- Spreads the force of screw heads on the aluminium hub of a robot's lower arm, where it is bolted to the shoulder reducer.
- Datum: the shoulder axis. Each group has six M12 screws on a 180 mm circle, 15° apart; there are three groups, 120° apart.
- Each screw is tightened to about 60 kN, and its head is 18 mm across.
- Pressure on the aluminium: 150 MPa at most.
- The flat floor under the heads ends at a wall of 214 mm diameter. Midway between two groups a way for wires, 36 mm wide, runs outward and stays free.
- Joint torque: 7,000 N·m peak.
- 900 a year.

A bare head bears on only 111 mm² round its 13.5 mm hole, and 60 kN on that is 540 MPa. Separate round washers cannot solve it: the screws stand 23.5 mm apart, and a 23 mm washer still gives about 220 MPa.

One curved plate under all six screws uses the metal between them as well. At 28 mm wide it has about 3,050 mm² net, so 6 × 60 kN gives 118 MPa. Its outer edge lies at 104 mm radius, 3 mm inside the wall, and its round ends stay 2.4 mm clear of the wires' way.

It is 8 mm thick, so that force spreading at 45° from an 18 mm head reaches 34 mm, more than the plate's width. C45 plate is hard enough under the heads, and a laser cuts the outline and all six holes at once.

The part in build123d (millimetres):

```python
"""Hub washer."""

import math
from build123d import *

def polar(radius, angle):
    return radius * math.cos(math.radians(angle)), radius * math.sin(math.radians(angle))


Z = Vector(0, 0, 1)
CLEARANCE = {3: 3.4, 4: 4.5, 5: 5.5, 6: 6.6, 8: 9, 10: 11, 12: 13.5, 16: 17.5}
HUB_CIRCLE = 180
HUB_PITCH = 15
HUB_WASHER = (28, 8)
HUB_GROUP = [polar(HUB_CIRCLE / 2, HUB_PITCH * (k - 2.5)) for k in range(6)]

with BuildPart() as washer:
    with BuildSketch():
        SlotArc(Edge.make_three_point_arc(HUB_GROUP[0], (HUB_CIRCLE / 2, 0), HUB_GROUP[-1]), HUB_WASHER[0])
        with Locations(*HUB_GROUP):
            Circle(CLEARANCE[12] / 2, mode=Mode.SUBTRACT)
    extrude(amount=HUB_WASHER[1], dir=Z)

result = washer.part
```
